A small drone's camera looks out through a clear cover. From outside it should look like a large curved lens, but the camera is already focused, and the cover must not change that.

Measured forward from the ledge it rests on:

- Seat: a round bore of 9.0 mm, with a 6.0 mm opening through the ledge.
- The ring round the seat ends 1.3 mm in front of the ledge.
- The camera's barrel, 5.8 mm across, ends 0.1 mm behind the ledge.
- The cover may stand up to 0.5 mm beyond the ring.
- No mark or distortion is allowed within the 6 mm opening.
- It sees daylight, dust and wiping with a cloth. 100,000 a year.

The cover needs clarity and resistance to daylight, so it is moulded in acrylic between polished faces.

The front is a dome of 14.5 mm radius, which gives the look of a lens. A dome with a flat back would be a weak lens and would shift the focus. So the back is hollowed to a radius smaller by the thickness times (1 - 1/1.49): 14.5 - 1.265 x 0.329 = 14.08 mm. The powers of the two faces then cancel.

The hollow is 6.2 mm wide, just more than the opening, so its edge is out of view. It also keeps the back away from the barrel. Outside it, a flat ring rests on the ledge.

The diameter is 8.9 mm in the 9.0 mm bore, and the rim is 0.9 mm thick. The middle reaches 1.6 mm, 0.3 mm beyond the ring.

One side of the rim has a flat, 0.4 mm deep. The gate is there, so its scar stays inside the round seat and far from the view.

CAD program (build123d, mm):

```python
"""Lens window. A dome whose hollow back cancels the power of its front, so that the module keeps its focus."""

import math
from build123d import *

LENS_D = 9
LENS_DOME_R = 14.5
WINDOW_RIM_T = 0.9
WINDOW_FLAT = 0.4
ACRYLIC_INDEX = 1.49
SIDEWAYS = Plane.YZ  # offsets go toward +x

r, clear = LENS_D / 2 - 0.05, LENS_D / 2 - 1.4
sag = lambda radius, x: radius - math.sqrt(radius ** 2 - x ** 2)
top = WINDOW_RIM_T + sag(LENS_DOME_R, r)
hollow = sag(LENS_DOME_R - (top - sag(LENS_DOME_R, clear)) * (1 - 1 / ACRYLIC_INDEX), clear)
with BuildPart() as window:
    with BuildSketch(Plane.XZ):
        with BuildLine():
            TangentArc((0, hollow), (clear, 0), tangent=(1, 0))
            Polyline((clear, 0), (r, 0), (r, WINDOW_RIM_T))
            TangentArc((0, top), (r, WINDOW_RIM_T), tangent=(1, 0))
            Line((0, top), (0, hollow))
        make_face()
    revolve(axis=Axis.Z)
    split(bisect_by=SIDEWAYS.offset(r - WINDOW_FLAT), keep=Keep.BOTTOM)

result = window.part
```
